- In a battery cell's header, this part carries current from the positive tabs to a vent disc. If gas pushes the disc up, it must break that path for good, at 1.0 to 1.4 MPa.
- Datum: the underside of the disc's centre, height 0, on the axis. The disc is aluminium, 0.45 mm thick, flat over 4.8 mm there, where it joins the part. Around this it slopes upward.
- A plastic spacer holds the part. Its flange bears down at height 0, from 19 mm diameter outward. Its skirt has a 22.4 mm bore, with a snap bead below that narrows to 21.5 mm.
- Three stacked aluminium tabs, 4 mm wide, join it underneath, on one side, from 3.5 to 9 mm off the axis.
- Gas from below needs at least 25 mm² of passage to the disc.
- 35 A continuous, 90 A for 10 s.
- Electrolyte, vibration, -40 to 80 °C.
- 5 million a year.

Most of this plate must be stiff, and one line in it must be weak. It is 0.8 mm thick and 22.2 mm across, with 0.1 mm of play in the spacer's skirt. The centre is laser-welded to the disc. Round the weld, a V-notch on a 3 mm circle leaves only 0.05 mm. When the disc flips, it tears out the centre and takes it along.

At 70 MPa in shear the neck holds π x 3 x 0.05 x 70 = 33 N. The pressure at which it opens is estimated at 1.2 MPa and still to be tested. The neck sees 90 / 0.47 = 190 A/mm² in the pulse, which is bearable because it is very short and has thick metal on both sides.

Four 3.5 mm holes on a 14 mm circle pass 38 mm² of gas. They stand at 45 degrees to the tabs and clear them by 1.2 mm.

Nearly pure aluminium welds to tabs and disc and coins well. The plate is pierced, blanked and coined from sheet, and the die sets the notch's depth.

The part in OpenSCAD (millimetres):

```openscad
// Lower plate. Here z = 0 is its underside; the brief's height 0 is its upper face, at z = 0.8.

$fn = 96;

plate_d = 22.2;
plate_t = 0.8;
coin_d = 5.5;
coin_depth = 0.15;
notch_d = 3;
notch_left = 0.05;  // tears as the dish flips, at about 1.2 MPa
gas_holes = 4;
gas_hole_d = 3.5;
gas_circle = 14;
gas_turn = 45;

eps = 0.01;

// The lower plate's underside, from the middle across the tear notch to the edge of the thinned centre.
function coin() =
    let (r = notch_d / 2, root = plate_t - notch_left, half = (root - coin_depth) / 2)
    [[0, coin_depth], [r - half, coin_depth], [r, root], [r + half, coin_depth],
     [coin_d / 2, coin_depth], [coin_d / 2 + coin_depth, 0]];

module plate() {
    difference() {
        rotate_extrude()
            polygon(concat(coin(), [[plate_d / 2, 0], [plate_d / 2, plate_t], [0, plate_t]]));
        for (i = [0 : gas_holes - 1])
            rotate([0, 0, gas_turn + i * 360 / gas_holes])
                translate([gas_circle / 2, 0, -eps])
                    cylinder(d = gas_hole_d, h = plate_t + 2 * eps);
    }
}

plate();
```
